A robot's tower ends in an open rim, and a separate roof drops over it onto a bead of sealant. Something must back that sealant round the front half, and turn back any rain that gets past it.

Heights are from the ground, y runs to the rear from the robot's middle, in mm.
- Tower rim at 998, roof edge at 1000. The tower's sheet is 2 thick; the roof hangs 1.5 outside its line.
- Outer line of the rim at 998: a front 136 wide at y -239.5, cheeks from there to x ±152 at y -88, then straight back. The front and both corner lines of each cheek lean back 24°, which tilts the cheeks themselves 12.2° from upright.
- Frame posts stand against the side walls, with their front faces at y 0.
- A loudspeaker behind the front reaches up to 970.
- The roof must go on from above without catching.
- No load but the sealant's; wet. 100 a year.

An upstand inside the rim does both jobs: the sealant has a wall behind it, and water that passes the seam meets a barrier. It is a strip of 2 mm 5052, the same gauge as a 2 mm tower wall, so the two weld evenly.

The strip is 32 mm high, from 983 to 1015. About half lies below the rim, for welding, and the rest stands 17 mm above it. The lower edge stays 13 mm over the loudspeaker.

Laser cutting and four folds, two of 59° and two of 31°, carry it round front and cheeks in one piece, with no joint at the corners where a leak would start. It follows the walls' lean with 0.1 mm between, close enough to weld yet free to slip in. Since it lies wholly inside the tower's sheet, the roof passes outside it. Each end stops at y -5, 5 mm short of the post.

The part in CadQuery (millimetres):

```python
"""Front lap."""

from math import atan, cos, degrees, hypot, radians, sin, tan
import cadquery as cq

SKIN, SKIN_R = 2, 2  # aluminium bodywork and its inside bend radius
DECK_LOW = 505
FRONT_HALF, FRONT_FOOT, RAKE, CHEEK_ANGLE = 68, -459, 24, 29
CHEST_X = 152
SEAM_Z = 999
POST = 20
POST_Y = 10
LAP, LAP_GAP = 16, 0.1  # the strips behind the roof's seam

# The strip is drawn upright, with its bends along Z, and then leaned back with the front.
lean = radians(RAKE)
turn = atan(cos(lean) / tan(radians(CHEEK_ANGLE)))  # from the front to the cheek, square to the bends
top, foot, post = SEAM_Z + LAP, SEAM_Z - LAP, POST_Y - POST / 2 - 5


def rise(y, level):
    """The height, along the rake, at which a line at depth y meets a level."""
    return (level - DECK_LOW + y * sin(lean)) / cos(lean)


def back(level):
    """The corner of the chest flange at the post, as (depth, height)."""
    y = (post - FRONT_FOOT) * cos(lean) - (level - DECK_LOW) * sin(lean)
    return y, rise(y, level)


def bend(center, start, end, low, high):
    """A bend about an upright axis, between two angles and two heights."""

    def at(r, angle):
        return center[0] + r * cos(angle), center[1] + r * sin(angle)

    middle, outer = (start + end) / 2, SKIN_R + SKIN
    return (
        cq.Workplane("XY", origin=(0, 0, low))
        .moveTo(*at(SKIN_R, start))
        .lineTo(*at(outer, start))
        .threePointArc(at(outer, middle), at(outer, end))
        .lineTo(*at(SKIN_R, end))
        .threePointArc(at(SKIN_R, middle), at(SKIN_R, start))
        .close()
        .extrude(high - low)
    )


# the axes of the bends, front to cheek and cheek to chest
inset = 2 * SKIN + LAP_GAP + SKIN_R
x1, y1 = FRONT_HALF - inset * tan(turn / 2), inset
x2 = CHEST_X - inset
y2 = y1 + (x2 - x1) * tan(turn)

# depths of the inner faces where the flats meet the bends
front_y = y1 - SKIN_R
cheek_y1, cheek_y2 = y1 - SKIN_R * cos(turn), y2 - SKIN_R * cos(turn)

front = (
    cq.Workplane("XZ", origin=(0, front_y, 0))
    .polyline([
        (-x1, rise(front_y, foot)),
        (x1, rise(front_y, foot)),
        (x1, rise(front_y, top)),
        (-x1, rise(front_y, top)),
    ])
    .close()
    .extrude(SKIN)
)

length = hypot(x2 - x1, y2 - y1)
cheek = (
    cq.Workplane(cq.Plane(
        origin=(x1 + SKIN_R * sin(turn), cheek_y1, 0),
        xDir=(cos(turn), sin(turn), 0),
        normal=(sin(turn), -cos(turn), 0),
    ))
    .polyline([
        (0, rise(cheek_y1, foot)),
        (length, rise(cheek_y2, foot)),
        (length, rise(cheek_y2, top)),
        (0, rise(cheek_y1, top)),
    ])
    .close()
    .extrude(SKIN)
)

chest = (
    cq.Workplane("YZ", origin=(x2 + SKIN_R, 0, 0))
    .polyline([(y2, rise(y2, foot)), back(foot), back(top), (y2, rise(y2, top))])
    .close()
    .extrude(SKIN)
)

quarter = radians(90)
side = (
    bend((x1, y1), -quarter, turn - quarter, rise(cheek_y1, foot), rise(front_y, top))
    .union(cheek)
    .union(bend((x2, y2), turn - quarter, 0, rise(y2, foot), rise(cheek_y2, top)))
    .union(chest)
)

strip = front.union(side).union(side.mirror("YZ"))

result = strip.rotate((0, 0, 0), (1, 0, 0), -RAKE).translate((0, FRONT_FOOT, DECK_LOW))
```
